An optical encoder's detector board has to sit true to a motor shaft, and this part carries it. Heights run from the floor of a 48 mm round recess in the housing, concentric with the shaft. The board's underside lies at 7.5 mm, between radii 9.8 and 22, below the shaft; its tracks and solder joints need 1 mm of room beneath, from x = -2.9 to 11.5, beyond y = -14.8. Two 2.5 m6 dowels at radius 13, at 230° and 310°, locate it, and two M2 screws at radius 19.4, at 227° and 313°, hold it. A cover ring uses M2 screws at radius 20.5, at 0° and 180°. The floor has M2.5 threads at radius 19.6, at 90°, 210° and 330°. Screw heads on a bearing plate reach up to 3.8 mm, and a 13.5 mm hub turns in the middle. The housing reaches about 100 °C; 100,000 a year are needed.

Position matters more than load here. I use an A380 die casting, turned on its rim, deck and feet, so that the 47.97 mm rim centres in the recess with 0.03 mm of play.

The plate is 3 mm thick and stands on three posts 4.5 mm high, which clears the 3.8 mm screw heads and leaves air between housing and electronics. The posts sit over the floor's threads, so each screw clamps straight through solid metal; 1.5 mm counterbores sink the heads partly. A 15 mm hole leaves about 0.7 mm round the hub.

The dowel holes are reamed to 2.485 mm. The pins are at least 2.502 mm, and aluminium outgrows them by only about 0.002 mm at 100 °C, so they stay tight. A pocket 1 mm deep keeps the board's tracks and joints off the metal. The M2 threads go through the full plate.

CAD program (CadQuery, mm):

```python
"""Encoder base."""

import math
import cadquery as cq

STOCK = 0.5  # left on the castings for turning
CORE_DRAFT = 3
LEAD = 0.4  # lead-in chamfer
SLIP = 0.03  # a spigot is so much under its bore
CLEAR_M25 = 2.8
PAD_AT = 72.5
PLATE_AT = 77
DECK_AT = 80
RECESS_D = 48
BASE_HOLE_D = 15
POST_D = 6.5
SUNK_HEAD = (5.3, 1.5)
BASE_SCREWS = (19.6, (90, 210, 330))
RING_SCREWS = (20.5, (0, 180))
DETECTOR_SCREWS = (19.4, (227, 313))
TRACK_ROOM = ((4.3, -20), (14.4, 10.4), 1)  # under the detector board's lower tracks and solder joints: middle, size, depth
DOWELS = (13, (230, 310))
DOWEL = (2.5, 4)
DOWEL_SEAT = DOWEL[0] - 0.015  # reamed P7 for the m6 pins, which stand under the code disc and must stay tight when hot
DETECTOR_BOARD = (9.8, 22, 0.8, (218, 322))  # inner and outer radius, thickness, from and to which angle


def polar(radius, angle):
    return radius * math.cos(math.radians(angle)), radius * math.sin(math.radians(angle))


def on_circle(pattern):
    return [polar(pattern[0], angle) for angle in pattern[1]]


PLATE, DECK, BASE_R = PLATE_AT - PAD_AT, DECK_AT - PAD_AT, (RECESS_D - SLIP) / 2
BASE_THREADS = on_circle(RING_SCREWS) + on_circle(DETECTOR_SCREWS)

# the cast bore narrows by 0.2 in radius up to the unturned deck
BORE_FOOT = BASE_HOLE_D / 2 + 0.1
BORE_TOP = BORE_FOOT - 0.2 * (DECK - PLATE) / (DECK + STOCK - PLATE)

plate = (
    cq.Workplane("XZ")
    .polyline([
        (BORE_FOOT, PLATE),
        (BASE_R - LEAD, PLATE),
        (BASE_R, PLATE + LEAD),
        (BASE_R, DECK - LEAD / 2),
        (BASE_R - LEAD / 2, DECK),
        (BORE_TOP, DECK),
    ])
    .close()
    .revolve(360, (0, 0, 0), (0, 1, 0))
)

# three mounts, with air between them
mounts = (
    cq.Workplane("XY", origin=(0, 0, PLATE))
    .pushPoints(on_circle(BASE_SCREWS))
    .circle(POST_D / 2 + 0.1)
    .extrude(-PLATE, taper=2)
)

room = (
    cq.Sketch()
    .push([TRACK_ROOM[0]])
    .rect(*TRACK_ROOM[1])
    .reset()
    .circle(DETECTOR_BOARD[1], mode="i")
    .reset()
    .vertices()
    .fillet(1)
)
track_room = (
    cq.Workplane("XY", origin=(0, 0, DECK + STOCK))
    .placeSketch(room)
    .extrude(-TRACK_ROOM[2] - STOCK, taper=CORE_DRAFT)
)

base = (
    plate.union(mounts)
    .cut(track_room)
    .copyWorkplane(cq.Workplane("XY", origin=(0, 0, DECK)))
    .pushPoints(on_circle(BASE_SCREWS))
    .cboreHole(CLEAR_M25, *SUNK_HEAD)
    .pushPoints(BASE_THREADS)
    .hole(2)  # M2
    .pushPoints(on_circle(DOWELS))
    .hole(DOWEL_SEAT)
)

result = base
```
